At the front of a robot's forearm tube, four motor leads, each 4.5 mm thick, come out of a coil that winds and unwinds by ±200°, and one piece must stop that twist from reaching their plugs and also seal the flange joint to IP54. It lies in a seat 92 mm across in the wrist casting, on a shoulder round a 70 mm opening, and the tube's spigot, 84 mm inside, leaves it 2.4 mm of height. The leads come with plugs of 19 × 12 × 28 mm already fitted. Yearly need: 600.

Sealing and gripping both suit rubber, so one disc of 3 mm nitrile sheet does the two jobs. Squeezed from 3 to 2.4 mm, a fifth, its rim seals between spigot and shoulder. At 91.4 mm across it has 0.3 mm all round to spread.

The plugs are far thicker than the leads, so closed holes would not do. A window of 36 × 30 mm in the middle lets each plug through. The lead is then pushed sideways along a 1.5 mm slit into its own 4.1 mm hole, which grips it with 0.4 mm of squeeze.

The holes lie in two pairs, 24 mm above and below the middle and 10 mm apart, with 5.9 mm of rubber between neighbours. The farthest edge is 27 mm from the centre, well inside the 70 mm opening, so no lead touches the casting.

CAD program (CadQuery, mm):

```python
"""Cable comb. It seals the tube's front end, and grips the four wrist leads in keyholes so that their twist stays off the plugs."""

import cadquery as cq

TUBE_SPIGOT = (92, 3)
COMB_SHEET = 3
COMB_WINDOW = (36, 30)
COMB_SPOTS = (10, 48)  # spacing of the keyholes
COMB_CENTRE = (3, 0)
COMB_HOLE = 4.1
COMB_SLIT = 1.5

window = cq.Workplane("XY").rect(*COMB_WINDOW).extrude(COMB_SHEET).edges("|Z").fillet(6)

# Each slit runs across the window and joins two opposite holes
slits = (
    cq.Workplane("XY", origin=COMB_CENTRE)
    .rarray(COMB_SPOTS[0], 1, 2, 1)
    .rect(COMB_SLIT, COMB_SPOTS[1])
    .extrude(COMB_SHEET)
)

holes = (
    cq.Workplane("XY", origin=COMB_CENTRE)
    .rarray(*COMB_SPOTS, 2, 2)
    .circle(COMB_HOLE / 2)
    .extrude(COMB_SHEET)
)

result = (
    cq.Workplane("XY")
    .circle((TUBE_SPIGOT[0] - 0.6) / 2)
    .extrude(COMB_SHEET)
    .cut(window)
    .cut(slits)
    .cut(holes)
)
```
